- Top half of a cordless phone's charging base. It holds the handset upright, leaning back 10°, and steers its foot onto two charging springs.
- Datum: base centre at table level; x across, y rearward, z up, in mm.
- Handset: foot 49 wide, its lower corners rounded to 9, reaching 7 forward and 20 back from (0, −31, 15.5); weight about 1.1 N, dropped in by hand.
- Lower shell: meets at z = 18 on an 88 x 105 rounded-square outline; its lip is 1 high and 0.95 thick, 1.25 inside the outline.
- Holes of 3.2 come up from below at (±33, −20) and, through the circuit board, at (±24, 16). The board's top is at z = 18.
- Springs: 4 wide, noses at (±7.5, −27), rising 1.5 when the handset leaves.
- Call button: 10.6 across at (0, 12), with a flange that must stop at z = 38.
- Openings for the rear sockets, up from z = 18: 13.6 x 14.5 at x = −10; 10 x 11.6 at x = 11.
- Indoors; 500,000 a year.

The shell is an ABS moulding with 2 mm walls, drawn straight up and down, and that draw shapes the pocket. The rear wall leans back with the handset, which is natural draft. A front wall parallel to it would overhang, so it tilts forward instead and keeps 2.5° at its middle. The pocket is 50 mm wide at the floor and widens upward to catch a careless hand. Where the rounded foot reaches its full width, 9 mm up, the pocket is 51.6 mm wide and leaves 1.3 mm on each side. Its mouth is rounded to 1.2 mm. The dome rises to 44 mm behind it as a backrest.

Two slots, 5 mm wide, let the springs through the floor. Four cored bosses end at z = 18, so the rear pair clamps the board as the screws pull up. A collar with an 11 mm bore guides the button and stops its flange. The rim is stepped 1.1 mm deep to take the lip with 0.1 mm of play.

CAD program (FreeCAD, mm):

```python
"""Upper shell."""

import FreeCAD as App
import Part
from FreeCAD import Vector
from math import atan2, comb, cos, pi, radians, sin, sqrt, tan

WALL = 2
BOWL_WALL = 2.2
RIB_DRAFT = 0.6
LIP, LIP_WALL, LIP_PLAY = 1, 0.95, 0.1  # the step that joins two shells
BACK = -20
BIG_SCREW = 2.9
KEY_GAP = 0.2
CHARGE_X = (-7.5, 7.5)
CHARGE_FACE = 0.5
CHARGE_Z = -4.5
BEAD_H = 0.3
BASE_W = 88
BASE_L = 105
FULLNESS = 3.4
SEAM = 18
DOME_ROWS = [  # control rows: half width, y and z in front, y and z behind, slope
    (BASE_W / 2, -BASE_L / 2, SEAM, BASE_L / 2, SEAM, 0), (43.5, -52, 24, 52, 32, 15), (43, -47, 26.5, 52, 43, 55),
    (44, -32, 26.5, 47, 37, 75), (37, -22, 30, 33, 39, 80), (16, -11, 44, 12, 44, 80), (4, -3, 44, 5, 44, 90)]  # its summit is the handset's backrest
LEAN = 10
DOCK = App.Placement(Vector(0, -31, 15.5), App.Rotation(Vector(1, 0, 0), 90 - LEAN))
POCKET_ROWS = [(0, 50, 7.5, (10, 5), 150), (36, 56.5, 15.5, (15, 10), 90)]  # height, width, front, corners, front's arc
POCKET_BACK, MOUTH_R = BACK - 0.5, 1.2  # the pocket is drawn in the handset's axes
FRONT_SCREWS, REAR_SCREWS = [(-33, -20), (33, -20)], [(-24, 16), (24, 16)]
PORTS = {"line": (-10, 13.6, 14.5), "power": (11, 10, 11.6)}  # x, width, height: 6P4C socket, 5.5 x 2.1 barrel socket
PAGE_Y, PAGE_D, PAGE_TOP, COLLAR_Z = 12, 10.6, 44.5, 38
SPRING_T = 0.3
SPRING_R = 1
SPRING_W = 4
NOSE_CENTRE = DOCK.multVec(Vector(0, CHARGE_FACE - BEAD_H - SPRING_R - SPRING_T, CHARGE_Z))


def outline(width, y0, y1, radii, arc):
    """Straight sides, with round corners and a bowed upper end: radii are (below, above)."""
    x = width / 2
    below, above = radii
    inset = below * (1 - sqrt(0.5))
    run = x - above
    rise = sqrt((arc - above) ** 2 - run**2)  # from the bow's centre to the upper corner's centre
    shoulder = y1 - arc + rise
    half_turn = atan2(rise, run) / 2
    reach = arc / (arc - above)
    right = [
        Vector(x - below, y0, 0),
        Vector(x - inset, y0 + inset, 0),
        Vector(x, y0 + below, 0),
        Vector(x, shoulder, 0),
        Vector(run + above * cos(half_turn), shoulder + above * sin(half_turn), 0),
        Vector(run * reach, y1 - arc + rise * reach, 0),
    ]
    left = [Vector(-p.x, p.y, 0) for p in right]
    curves = [
        Part.LineSegment(left[0], right[0]),
        Part.Arc(right[0], right[1], right[2]),
        Part.LineSegment(right[2], right[3]),
        Part.Arc(right[3], right[4], right[5]),
        Part.Arc(right[5], Vector(0, y1, 0), left[5]),
        Part.Arc(left[5], left[4], left[3]),
        Part.LineSegment(left[3], left[2]),
        Part.Arc(left[2], left[1], left[0]),
    ]
    return Part.Wire([c.toShape() for c in curves])


def boss(spots, d, root, tip, draft=RIB_DRAFT):
    """Round posts or cored holes, d across at the tip and wider at the root."""
    height = abs(tip - root)
    return [
        Part.makeCone(d / 2 + height * tan(radians(draft)), d / 2, height, Vector(x, y, root), Vector(0, 0, tip - root))
        for x, y in spots]


def blend(rows, wall, count=12):
    """Rows along the Bezier curve of the control rows; each slope becomes the wall's step inward and along z."""
    n = len(rows) - 1
    for t in (k / count for k in range(count + 1)):
        *sizes, slope = [sum(comb(n, k) * t**k * (1 - t) ** (n - k) * v for k, v in enumerate(column)) for column in zip(*rows)]
        yield *sizes, wall * cos(radians(slope)), wall * sin(radians(slope))


def oval(half, y0, z0, y1, z1, n=FULLNESS):
    """A rounded-square section of the base, which may rise toward the back."""
    middle, back = Vector(0, y0 + y1, z0 + z1) * 0.5, Vector(0, y1 - y0, z1 - z0) * 0.5
    turns = [(cos(k * pi / 16), sin(k * pi / 16)) for k in range(32)]
    points = [middle + (back * c - Vector(half * s, 0, 0)) * (1 / (abs(c) ** n + abs(s) ** n) ** (1 / n)) for c, s in turns]
    curve = Part.BSplineCurve()
    curve.interpolate(Points=points, PeriodicFlag=True, Parameters=[float(k) for k in range(33)])
    return Part.Wire([curve.toShape()])


def rim(inset):
    return oval(BASE_W / 2 - inset, inset - BASE_L / 2, SEAM, BASE_L / 2 - inset, SEAM)


def dome(wall=0):
    sections = [oval(half - h, y0 + h, z0 - v, y1 - h, z1 - v) for half, y0, z0, y1, z1, h, v in blend(DOME_ROWS, wall)]
    return Part.makeLoft(sections, True, False, False, 8)


def pocket(wall=0):
    """The handset's seat: it leans on the rear wall, and the front wall stands upright to leave the mould."""
    sections = []
    for height, width, front, corners, arc in POCKET_ROWS:
        wire = outline(width + 2 * wall, POCKET_BACK - wall, front + wall, [r + wall for r in corners], arc + wall)
        wire.Placement = DOCK * App.Placement(Vector(0, height - wall, 0), App.Rotation(Vector(1, 0, 0), 90))
        sections.append(wire)
    return Part.makeLoft(sections, True, True)


def port(x, width, height):
    sections = []
    for z in (0, height):
        dx, dy = width / 2 - z * tan(radians(1)), 7 - z * tan(radians(1))
        corners = [(-dx, -dy), (dx, -dy), (dx, dy), (-dx, dy), (-dx, -dy)]
        sections.append(Part.makePolygon([Vector(x + u, BASE_L / 2 + v, SEAM + z) for u, v in corners]))
    return Part.makeLoft(sections, True, True)


def spring_slot(x):
    corner = Vector(x - (SPRING_W + 1) / 2, NOSE_CENTRE.y - 4.5, NOSE_CENTRE.z - 4)
    return Part.makeBox(SPRING_W + 1, 10.5, 8, corner)


inside = dome(WALL / 2).fuse(Part.Face(rim(WALL / 2)).extrude(Vector(0, 0, -SEAM)))

posts = boss(FRONT_SCREWS + REAR_SCREWS, 2 * BIG_SCREW, PAGE_TOP, SEAM, 1)
posts += boss([(0, PAGE_Y)], PAGE_D + 2.8, PAGE_TOP, COLLAR_Z)  # collar that guides the paging key
shell = pocket(WALL).multiFuse(posts).common(inside)
shell = shell.fuse(dome().cut(dome(WALL))).cut(pocket())

skin = max(shell.Faces, key=lambda f: f.Area)
mouth = max((w for w in skin.Wires if not w.isSame(skin.OuterWire)), key=lambda w: w.Length)
shell = shell.makeFillet(MOUTH_R, mouth.Edges)

step = Vector(0, 0, LIP + LIP_PLAY)
edge = rim(BOWL_WALL - LIP_WALL - LIP_PLAY).Edges[0].Curve
edge.setOrigin(2)  # the curve's ends meet within the line port
groove = Part.Face(Part.Wire([edge.toShape()])).extrude(step)
shell = shell.cut(groove.cut(Part.Face(rim(WALL + 1)).extrude(step)))
for spots, depth in ((FRONT_SCREWS, 11), (REAR_SCREWS, 20.3)):
    for core in boss(spots, 0.81 * BIG_SCREW - 2 * depth * tan(radians(0.7)), SEAM, SEAM + depth, 0.7):
        shell = shell.cut(core)
shell = shell.cut(boss([(0, PAGE_Y)], PAGE_D + 2 * KEY_GAP, PAGE_TOP + 1, COLLAR_Z)[0])
for size in PORTS.values():
    shell = shell.cut(port(*size))
for x in CHARGE_X:
    shell = shell.cut(spring_slot(x))

result = shell.removeSplitter()
Part.show(result)
```
